- Handle that a patient holds on a rehabilitation robot; it must suit adult hands and weak fingers.
- Datum: shoulder of the hub on which it stands, heights upwards.
- Hub: Ø22.94 seat up to 28, with two opposite M3 threads at height 8. Below the shoulder it is Ø25.
- The palm's centre should come at 38.
- Push button for the thumb, on top: M10 × 0.75 neck 6 long, Ø14 flange, cap 3.5 above its seat, Ø8.5 body 14 below it. It must be easy to press, but not by a passing knock.
- Three thin wires rise from the hub to the button.
- Load: 80 N anywhere on the handle.
- Wiped clean after each patient; 20 a year.

A smooth round handle is easy to wipe and can be held at any angle, so I turn it from 6061 and anodise it.

It is 100 mm long, so the palm's centre comes a little below the middle and the thumb can reach the top. The lower part is Ø29. Above that it tapers to Ø26, with large blends and a 4 mm radius at the top edge.

The button sits in a well Ø16 and 3 mm deep. Its cap stands only 0.5 mm proud: a thumb finds it, but a flat knock meets the rim after 0.5 mm. The 5 mm wall under the well carries its thread.

Inside, an Ø23 bore slides over the hub and Ø22 continues above, which leaves walls of 2 mm or more and room for the wires. Two countersunk screws from the sides hold it. Their heads lie 0.4 mm below the surface at the middle. The Ø29 side falls away by 0.39 mm across half a head, so their left and right edges come about flush: skin can touch them there, but they don't stand proud.

CAD program (build123d, mm):

```python
"""Grip. The hub's shoulder, the brief's datum, lies at z = 18 here."""

from collections import namedtuple
from math import cos, radians, sin
from build123d import *

LEAD_IN = 0.4
TWIST_SPAN = 35
SHAFT_TAIL = 10.5
GRIP_D = 29
GRIP_SEAT = 23
GRIP_START, GRIP_SWELL, GRIP_SEAT_END, GRIP_TOP = 18, 40, TWIST_SPAN + SHAFT_TAIL + 1.5, 118  # heights from the origin, 18 below the hub's shoulder
GRIP_SCREW_Z, GRIP_SCREW_SUNK = GRIP_START + 8, 0.4
BUTTON_WELL = (16, 3)
BUTTON_WALL = 5
BUTTON_THREAD = 10


def polar(r, angle):
    return r * cos(radians(angle)), r * sin(radians(angle))


Holes = namedtuple("Holes", "kind d at way depth through mouth", defaults=[False, 0])
PITCH = {2: 0.4, 3: 0.5, 4: 0.7, 5: 0.8, 6: 1}
CLEAR = {2: 2.4, 3: 3.4, 4: 4.5, 5: 5.5}
SINK = 2.24  # ISO 10642 head, in diameters


def radial(kind, d, r, angle, z, depth, *more):
    return Holes(kind, d, [(*polar(r, angle), z)], (*polar(-1, angle), 0), depth, *more)


GRIP_SCREWS = [radial("drill", CLEAR[3], GRIP_D / 2, a, GRIP_SCREW_Z, 3.5, True, 3 * SINK + 2 * GRIP_SCREW_SUNK) for a in (90, 270)]


def cut_holes(*groups):
    """Cuts groups of holes in the part that is being built."""
    hang = dict(align=(Align.CENTER, Align.CENTER, Align.MAX), mode=Mode.SUBTRACT)
    for kind, d, at, way, depth, through, mouth in groups:
        with Locations(*[Plane(p, z_dir=-Vector(way)) for p in at]):
            Cylinder((CLEAR[d] if kind == "sink" else d) / 2, depth, **hang)
            if kind == "tap" and not through:
                Cylinder((d - PITCH[d]) / 2, depth + 3 * PITCH[d], **hang)
            if mouth := SINK * d if kind == "sink" else mouth:
                Cone(d / 2 - 0.1, mouth / 2, (mouth - d) / 2 + 0.1, **hang)
            if kind == "seat" or kind == "ream" and d > 5:
                Cone(d / 2 - 0.1, d / 2 + LEAD_IN, LEAD_IN + 0.1, **hang)


def turned(*corners):
    """Half a section about z, from corners (diameter, z). A third number chamfers the corner, or rounds it if negative."""
    with BuildSketch(Plane.XZ) as face:
        with BuildLine():
            Polyline([(c[0] / 2, c[1]) for c in corners], close=True)
        make_face()
        for d, z, size in (c for c in corners if len(c) == 3):
            corner = face.vertices().sort_by_distance((d / 2, z, 0))[0]
            chamfer(corner, size) if size > 0 else fillet(corner, -size)
    return face.sketch


well, deep = BUTTON_WELL
roof = GRIP_TOP - deep - BUTTON_WALL
with BuildPart() as part:
    revolve(turned((GRIP_SEAT, GRIP_START, LEAD_IN), (GRIP_D, GRIP_START, 1), (GRIP_D, GRIP_SWELL, -60), (GRIP_D - 3, GRIP_TOP - 30, -60), (GRIP_D - 3, GRIP_TOP, -4), (well, GRIP_TOP, 0.5), (well, GRIP_TOP - deep),
                   (BUTTON_THREAD, GRIP_TOP - deep), (BUTTON_THREAD, roof), (GRIP_SEAT - 1, roof), (GRIP_SEAT - 1, GRIP_SEAT_END), (GRIP_SEAT, GRIP_SEAT_END)))
    cut_holes(*GRIP_SCREWS)

result = part.part
```
